A transporter's load bed is raised by hydraulic cylinders. This part carries one of the two at mid-length and passes its force into the welded steel frame.

Measured from the cylinder's axis:
- Two upright frame plates, 10 mm thick, face each other at 145 mm on either side.
- The side wall stands 145 mm outboard; a drain hole 250 mm inboard must stay open.
- Below lies a 5 mm floor sheet, too thin to bear the load. The cylinder's foot may stand up to 25 mm above it.
- The foot is 130 mm square and 20 mm thick, with four 13.5 mm holes on a 96 mm square.

Loads: 50 kN down, and 10 kN up when the vehicle is hoisted by its bed. Nobody can reach under the floor sheet with a spanner. The frame is not machined after welding. 24 are needed a year.

The seat has to bridge 290 mm between the two frame plates, because the floor sheet can't carry 50 kN. I make it a plain S355 plate, 290 x 200 x 20 mm, welded to both.

Taken as simply supported, with the load spread over the 130 mm foot, it bends at 50/4 x (290 - 65) = 2.8 kN m. Its section of 13.3 cm³ then sees 211 MPa, against a yield of 345 at this thickness; the welded ends lower that. The 200 mm width leaves 45 mm to the side wall and keeps the drain open.

As no spanner reaches below, the four holes on the 96 mm square are threaded M12 right through. The 20 mm of thickness gives ample thread for the 10 kN of uplift. Laser cutting gives the outline, and the threads are drilled and tapped while the plate is loose, so the frame needs no machining.

CAD program (build123d, mm):

```python
"""Middle lift seat."""

from functools import cache
from build123d import *

MEMBER_T = 10
MIDDLE_MEMBER_X = 150
LIFT_SEAT_L, LIFT_SEAT_W, LIFT_SEAT_T = 2 * MIDDLE_MEMBER_X - MEMBER_T, 200, 20
LIFT_BOLTS = 96
SIDES = (-1, 1)


def grid(size, at=(0, 0)):
    """The corners of a rectangle of holes."""
    return [(at[0] + i * size[0] / 2, at[1] + j * size[1] / 2) for i in SIDES for j in SIDES]


def holes(points, d):
    """Round holes in the open sketch."""
    with Locations(*points):
        Circle(d / 2, mode=Mode.SUBTRACT)


def lift_seat(shift):
    with BuildPart() as seat:
        with BuildSketch():
            Rectangle(LIFT_SEAT_L, LIFT_SEAT_W)
            holes(grid((LIFT_BOLTS, LIFT_BOLTS), (shift, 0)), 12)
        extrude(amount=LIFT_SEAT_T)
    return seat.part


@cache
def make_middle_lift_seat():
    return lift_seat(0)


result = make_middle_lift_seat()
```
